- A pair of these holds a wheelchair's folding backrest on the seat frame of a mobile robot. Quantity: 2 a year.
- It stands on a rail whose top is 40 mm wide and ends 99 mm behind the drive axle. Heights count from that top.
- The backrest turns on an M8 bolt that lies across the robot, 89 mm behind the axle and 28 mm up. The bolts' lugs are 400 mm apart, middle to middle.
- A wooden deck ends 68 mm behind the axle, and the lug must stay clear of it.
- Load at the bolt: 100 N in any direction.
- Indoors, and within reach of hands.

A sideways pull is the hard case for a flat lug: 100 N at 28 mm height gives 2,800 N mm at the foot. With a foot of 30 x 4 mm the section modulus is 80 mm³, so S235 sees 35 MPa. Fore and aft the plate is far stiffer.

The foot runs from 70 to 100 mm behind the axle. That leaves 2 mm to the deck and ends about level with the rail, so nearly the whole length is there for the weld.

The 9 mm hole clears an M8 bolt and keeps 6.5 mm of steel to the rear edge and about 5 mm to the sloping front. That slope, from 18 mm up to 44 mm, takes away a corner that carries nothing. Corners are rounded to 1.5 mm. The lug is one laser cut and isn't bent.

The part in CadQuery (millimetres):

```python
"""Backrest lug, drawn lying flat: x runs rearward from the drive axle, y up from the rail's top, and z through the plate."""

import cadquery as cq

CLEAR = {3: 3.4, 4: 4.5, 5: 5.5, 6: 6.6, 8: 9}
LUG_T = 4
LUG = [(70, 0), (100, 0), (100, 48), (88, 44), (70, 18)]  # distance behind the drive axle, height over the rail

lug = (
    cq.Workplane("XY")
    .polyline(LUG)
    .close()
    .extrude(LUG_T)
    .edges("|Z")
    .fillet(1.5)
    .faces(">Z")
    .workplane(origin=(LUG[1][0] - 11, 28, 0))
    .hole(CLEAR[8])
)

result = lug
```
